Two lead batteries stand side by side in the robot's hull and must stay put on stairs, and even if the robot rolls on its back. Design what holds them down.

Together they are 262 mm long, 160 mm high and 197 mm wide, and weigh 21.6 kg. Take the middle of their underside as datum. The fixing points are two M6 threads in the floor on the centreline, 148 mm to either side, and the seats there are level with the batteries' underside. A foam strip, 6 mm thick when free and 4 mm when pressed, goes between your piece and the battery tops.

The terminals stand 78 mm either side of the centreline, so keep within 60 mm of it. There is free height up to 180 mm. It must come off with one tool for a battery change. 30 a year.

Upside down, the batteries pull with 21.6 x 9.81 = 212 N, or 106 N on each leg. A strap of 4 mm 5052 sheet, 40 mm wide, carries that easily at the foot, where the screw stands 13.5 mm from the middle of the leg: 106 x 13.5 / 106.7 mm3 = 13 MPa, about a fourteenth of the yield.

The worst place is the flat top, on which the batteries then lie, and it sets the thickness. Over its span of 269 mm it sees 212 x 269 / 8 / 106.7 = 67 MPa if its corners give, and 212 x 269 / 12 / 106.7 = 45 MPa if they are held, against a yield of about 190 MPa. So it bears 2.8 times the batteries' weight before it yields, which leaves room for the jolt of a roll. Sheet of 2 mm would do at the foot, but its top would see 177 to 265 MPa, with nothing left for a jolt.

The strap is 168 mm high, under the 180 mm. Its 4 mm feet need M6 screws 12 mm long instead of 10 mm, to reach as far into the floor: this is asked of the hull's designer.

The strap is cut by laser and folded four times into a hat, feet first. Its length lies along the sheet's grain, so that the folds run across it, as their inside radius of 4 mm is tight for this sheet. Inside it is 265 mm wide, which leaves 1.5 mm a side and keeps the batteries from shifting lengthwise by more than this play. The folds can err by 0.5 mm and each battery's case by about 1 mm, so at worst 264.5 mm must go over 264 mm; with only 0.2 mm a side the strap might not go over them. The holes are 296 mm apart, as the threads are. The inside height of 164 mm presses the foam to 4 mm, which holds the batteries without rattle and allows for their tolerance.

At 40 mm wide its edge stays 58 mm from the middle of the terminals. A common spanner is longer than that, so on a post it can touch the strap, which is bare metal screwed to the hull: use an insulated spanner on the posts. Each foot has one 7 mm hole, loose on M6, which takes up the error of the folds.

CAD program (CadQuery, mm):

```python
"""Battery strap."""

import cadquery as cq

SIDES = (1, -1)  # right, left
CLEAR = {3: 3.4, 4: 4.5, 5: 5.5, 6: 6.6, 8: 9, 10: 11}  # ISO 273 medium holes
BATTERY, BATTERY_X = (131, 160, 197), 195  # size U1: length, height, width; the face between the two
STRAP_T = 4  # the sheet, and the inside radius of its folds
STRAP_PLAY = 1.5  # on each side of the batteries, for the errors of their cases and of the folds
STRAP_W = 40
STRAP_FOOT = 26
BATTERY_PAD = (4, 6)
STRAP_SCREWS = [BATTERY_X + s * (BATTERY[0] + 17) for s in SIDES]


leg, top, end = BATTERY[0] + STRAP_PLAY + STRAP_T, BATTERY[1] + BATTERY_PAD[0] + STRAP_T, BATTERY[0] + STRAP_FOOT
right = [
    (leg, top),
    (leg, STRAP_T),
    (end, STRAP_T),
    (end, 0),
    (leg - STRAP_T, 0),
    (leg - STRAP_T, top - STRAP_T),
]
left = [(-x, y) for x, y in reversed(right)]

strap = cq.Workplane("XY").polyline(right + left).close().extrude(STRAP_W / 2, both=True)
# insides of the folds
strap = (
    strap.edges("|Z")
    .filter(lambda e: abs(e.Center().x) < end - 1 and 1 < e.Center().y < top - 1)
    .fillet(STRAP_T)
)
# outsides of the folds
strap = (
    strap.edges("|Z")
    .filter(lambda e: abs(e.Center().x) < end - 1 and not 1 < e.Center().y < top - 1)
    .fillet(2 * STRAP_T)
)

screws = (
    cq.Workplane("XZ")
    .pushPoints([(x - BATTERY_X, 0) for x in STRAP_SCREWS])
    .circle((CLEAR[6] + 0.4) / 2)
    .extrude(-STRAP_T)
)

result = strap.cut(screws)
```
